Between a small pump's diaphragm and its valves lies this plate, which forms the pumping chamber. z = 0 is the flat face of the pump bracket, z runs forward, and x and y are from the diaphragm's centre.

On the bracket lies the diaphragm, 16 mm across with a rim 1.6 mm thick, working inside 12 mm. At full stroke its 5 mm washer reaches z = 1.65, and its 3.2 mm screw head z = 3.06.

In front come a silicone sheet, 18 mm square and 0.6 mm thick, and a head of the same outline. The sheet has two flaps, 2.4 mm wide, over ports at x = ±3.1, y = 2.8, each rooted 2.7 mm away, outward and down at 45 degrees. The flap at +x is the inlet and opens toward this plate; the other opens away from it. Sheet and head have a 1.8 mm hole at x = 0, y = -5.5, 1.6 mm deep in the head. The sheet's four corners are notched round the screws, to 1.8 mm from their axes.

Four 1.7 mm screws on a 14 mm square clamp the stack. Both rubbers must seal at 30 kPa whatever the screws' torque. 20,000 a year.

Sealing must not depend on torque, so hard stops set both squeezes. The plate's back lands on the bracket, with a recess 1.25 mm deep for the 1.6 mm rim: 22% squeeze. In front, a 3.4 mm collar round each screw stands 0.48 mm proud, where the head lands. That squeezes the 0.6 mm sheet by 20%.

Air left in the chamber at full stroke costs suction. The chamber therefore follows the moving parts: its floor is at 2.1 mm over the washer, and a small pocket goes to 3.5 mm over the screw head. Both clear by about 0.45 mm.

The inlet flap needs room to open, so a pocket 4 mm wide and 0.8 mm deep lies under it. The outlet flap seats on the plate's flat front. Both ports are 1.4 mm.

A 1.6 mm dowel off centre lets sheet and head go on only one way round; reversed, the pump would not work. The plate is 4.4 mm thick, moulded in ABS without slides.

The model, in CadQuery:

```python
"""Chamber plate. The inlet flap opens into its pocket; the outlet flap seats on its top. The collars set the valve sheet's squeeze."""

import cadquery as cq

DRAFT = 0.6
AIRWAY = 1.4
PLATE_W, PUMP_SCREW_PITCH, PUMP_HOLE, PUMP_BORE = 18, 14, 1.9, 12
DIAPHRAGM_D = 16
BEAD_T = 1.6
BEAD_SQUEEZE = 0.35
CHAMBER_T = 4.4
SHEET_T = 0.6
SHEET_SQUEEZE = 0.12
HEAD_Z = CHAMBER_T + SHEET_T - SHEET_SQUEEZE
FLAP_X = 3.1
FLAP_Y = 2.8
COLLAR_STOP_D = 3.4
FLAPS = [(side * FLAP_X, FLAP_Y) for side in (1, -1)]  # inlet, outlet
DOWEL, DOWEL_D = (0, -5.5), 1.6  # the sheet and the head fit only one way round


def turned(*points):
    """A solid about z from corners (r, z)."""
    return cq.Workplane("XZ").polyline(points).close().revolve(360, (0, 0, 0), (0, 1, 0))


def pump_screws():
    return cq.Workplane("XY").rarray(PUMP_SCREW_PITCH, PUMP_SCREW_PITCH, 2, 2)


def flap(plane, width):
    """The outline round a valve's flap, about its port."""
    r = width / 2
    return plane.moveTo(-r, 0).lineTo(-r, 2.7).lineTo(r, 2.7).lineTo(r, 0).threePointArc((0, -r), (-r, 0)).close()


def pump_plate(thickness, taper=0):
    outline = cq.Sketch().rect(PLATE_W, PLATE_W).vertices().fillet(1.5)
    return cq.Workplane("XY").placeSketch(outline).extrude(thickness, taper=taper)


chamber = turned((0, 0), (DIAPHRAGM_D / 2 + 0.1, 0), (DIAPHRAGM_D / 2 + 0.1, BEAD_T - BEAD_SQUEEZE), (PUMP_BORE / 2, BEAD_T - BEAD_SQUEEZE),
                 (PUMP_BORE / 2 - 1, 2.1), (2.2, 2.1), (1.9, 3), (1.3, 3.5), (0, 3.5))
inlet = cq.Workplane("XY", origin=(*FLAPS[0], CHAMBER_T)).transformed(rotate=(0, 0, -135))

result = (
    pump_plate(CHAMBER_T, DRAFT)
    .union(pump_screws().circle(COLLAR_STOP_D / 2).extrude(HEAD_Z))
    .cut(pump_screws().circle(PUMP_HOLE / 2).extrude(HEAD_Z, taper=-DRAFT))
    .union(cq.Workplane("XY").center(*DOWEL).circle(DOWEL_D / 2).extrude(HEAD_Z + 1.2))
    .cut(chamber)
    .cut(flap(inlet, 4).extrude(-0.8))
    .cut(cq.Workplane("XY").pushPoints(FLAPS).circle(AIRWAY / 2).extrude(CHAMBER_T))
)
```
